The distance display of a car instrument cluster passes or blocks light from behind; it makes none. Design the piece that brings LED light evenly to its back.

Datum, mm: dial face z=0, midway between the main hubs; x right, y up. Six LEDs stand on the board in a row at y=12, x=±3, ±9, ±15. They shine straight forward and their tops are at z=-12.1. The driver sees the display from y=-40 to 5, 34 wide; above y=6 a black gasket covers it. A diffusing film lies in front of your piece, its back at z=-6.0.

You have 39.4 in width, y=-41.6 to 14.2, and depth back to z=-12. A white tray will follow the shape of the back and return what leaks out. It carries no load beyond light clamping, at up to 85 °C. Volume: 300,000 a year.

The LEDs sit above the visible area and shine forward, so their light must turn once toward the display and again out of it. Clear acrylic does both by reflection inside. It is moulded in a polished tool, in a heat-resistant grade for 85 °C.

A leg 4 mm thick stands 0.3 mm over the LEDs. Above it a 45° face turns the light down the plate; acrylic reflects totally beyond about 42°, so light that comes straight from the LEDs needs no coating there. But LEDs also spread their light, and rays that lean more than about 3° upward pass out through the face: roughly a third of a common wide-angle LED's light. Brightness is therefore to be tested on samples too; if it falls short, mirror tape on the face returns most of this light. The turn ends at y=10, 5 mm above the visible area, and the bright strip beside it falls under the gasket.

After 4.9 mm of plain back come 24 steps, one every 2 mm, each a 45° facet 0.1 mm high. Each sends a share of the light forward. The plate thins from 4 to 1.6 mm as light is used up, which helps the far end stay bright. Evenness is to be tested on samples.

The steps face the tool's pull, so they release freely.

CAD program (FreeCAD, mm):

```python
"""Light guide."""

import math

import FreeCAD as App
import Part
from FreeCAD import Vector

DRAFT = 1
DIAL_T = 0.5
BOARD_Z = -14
LED_TOP = BOARD_Z + 1.9
GLASS_W, GLASS_H, GLASS_T, GLASS_Y, PIN_ROW = 39, 60, 2.8, -16, 4.6
GLASS_Y0, GLASS_Y1 = GLASS_Y - GLASS_H / 2, GLASS_Y + GLASS_H / 2
FRAME_T, GASKET_T, GASKET_SQUEEZE, DIFFUSER_T = 1.2, 1.5, 0.5, 0.5  # the housing's frame presses a foam gasket on glass and holder
GLASS_TOP = -DIAL_T - FRAME_T - GASKET_T + GASKET_SQUEEZE
GLASS_Z = GLASS_TOP - GLASS_T
GUIDE_TOP = GLASS_Z - DIFFUSER_T
GUIDE_T, PLAIN_L, STEPS, STEP_L, STEP_H = 4, 3, 24, 2, 0.1  # the guide's back is plain from its leg to the first facet, which ends PLAIN_L + STEP_L from the leg

GUIDE_Y0, LEG_Y, GUIDE_BACK = GLASS_Y0 + PIN_ROW, GLASS_Y1 - GUIDE_T, GUIDE_TOP - GUIDE_T
STEPS_Y = LEG_Y - PLAIN_L
MIRROR = [(GLASS_Y1, GUIDE_BACK), (LEG_Y, GUIDE_TOP)]

# The leg stands over the LEDs, the 45 degree face turns their light along the plate, and each step in its back sends a share to the glass
steps = [(STEPS_Y - k * STEP_L + rise, GUIDE_BACK + k * STEP_H - rise) for k in range(1, STEPS + 1) for rise in (STEP_H, 0)]
foot = LED_TOP + 0.3
outline = [*MIRROR, (GUIDE_Y0, GUIDE_TOP), (GUIDE_Y0, steps[-1][1]), *reversed(steps), (LEG_Y, GUIDE_BACK), (LEG_Y + 0.1, foot), (GLASS_Y1, foot)]
points = [Vector(-GLASS_W, y, z) for y, z in outline]
profile = Part.Face(Part.makePolygon(points + points[:1])).extrude(Vector(2 * GLASS_W, 0, 0))

# The drafted block is a wedge along Y, turned upright
half_w, half_l = GLASS_W / 2, (GLASS_Y1 - GUIDE_Y0) / 2
inset = (GUIDE_TOP - foot) * math.tan(math.radians(DRAFT))
block = Part.makeWedge(
    inset - half_w, foot, inset - half_l, -half_l, -half_w,
    half_w - inset, GUIDE_TOP, half_l - inset, half_l, half_w,
)
block = block.rotated(Vector(0, 0, 0), Vector(1, 0, 0), 90).translated(Vector(0, (GUIDE_Y0 + GLASS_Y1) / 2, 0))
guide = block.common(profile).removeSplitter()

result = guide
Part.show(result)
```
